Two plastic strips run the length of a cylinder and are anchored, stretched, in a channel in each end cap. This part anchors them. Allow 250 N of pull from each at -30 °C, directed toward the barrel.

Lengths are from the cap's inner face, heights from the upper strip's top:
- The cap has a dovetail groove over the strips: 13 wide at its foot, flanks at 60 degrees, from 0.1 to 2.6 high. It is open at the outer end and stops in a half-round at 1.55. The strips' channel, 11.1 wide at the groove's foot, runs through its middle to the barrel: flanks and half-round stand only on either side of it, up to 1.65.
- Both strips have 2.6 mm holes at 6 and 16. Blind holes in the cap continue them to 5.4 below the datum.
- A cover lies on top at 2.6 and needs a 3 mm hole at 11 for its peg.
- The cover's tab closes the outer end at 21.4.

It has to go in after the strips are pulled taut, and must not rattle. 12,000 a year.

The pull is toward the barrel, and on that side the groove's half-round closes in on either side of the strips' channel. The plate's foot is 12.4 wide and the channel there 11.1, so a plate that slides in from outside can't be dragged out after the strips. The screws' tips, in the cap's blind holes, help to hold it. It is die-cast zinc: the dovetail's flanks serve as draft, and the holes are drilled and tapped afterwards.

The plate is 2.5 thick, 18.3 long and 12.4 wide at its foot, with half-round ends like the groove's. Its flanks are 0.1 narrower overall than the groove, and the sharp foot edges are cut back by 0.25.

Two M2.5 threads stand 10 apart, over the strips' holes. Grub screws 8 mm long pass through both strips as pins and bottom in the cap just as they come flush with the plate. Turned tight, they jack the plate up against the dovetail, which stops any rattle. The 3 mm hole midway takes the cover's peg.

The model, in CadQuery:

```python
"""Strip retainer. Slides to the end of the cap's dovetail. Its two grub screws pass as pins through both strips, bottom in holes of the cap, and jack it tight.
Heights count from the bore axis, 16.5 below the upper strip's top; x = 0 is the plate's middle, 11 from the cap's inner face."""

import cadquery as cq

SLIP = 0.1
M2_5 = (2.5, 0.45, 2.05)
DOVETAIL_W, DOVETAIL_ANGLE = 13, 60
TOP = 16.5
RETAINER_Z = TOP + SLIP
RETAINER_TOP = 19.1
RETAINER_L = 18.8
GRUB_PITCH = 10
PEG_D = 3


def dovetail(length, width, flank=DOVETAIL_ANGLE):
    """A dovetail with round ends, like the groove's."""
    return (
        cq.Workplane("XY")
        .workplane(offset=RETAINER_Z)
        .slot2D(length, width)
        .extrude(RETAINER_TOP - RETAINER_Z, taper=90 - flank)
    )


def retainer_plate():
    return dovetail(RETAINER_L, DOVETAIL_W - SLIP).intersect(
        dovetail(RETAINER_L - 0.5, DOVETAIL_W - SLIP - 0.5, 90)
    )


retainer = (
    retainer_plate()
    .faces(">Z")
    .workplane(origin=(0, 0, RETAINER_TOP))
    .pushPoints([(-GRUB_PITCH / 2, 0), (GRUB_PITCH / 2, 0)])
    .hole(M2_5[0])
    .faces(">Z")
    .workplane(origin=(0, 0, RETAINER_TOP))
    .hole(PEG_D)
)

result = retainer
```
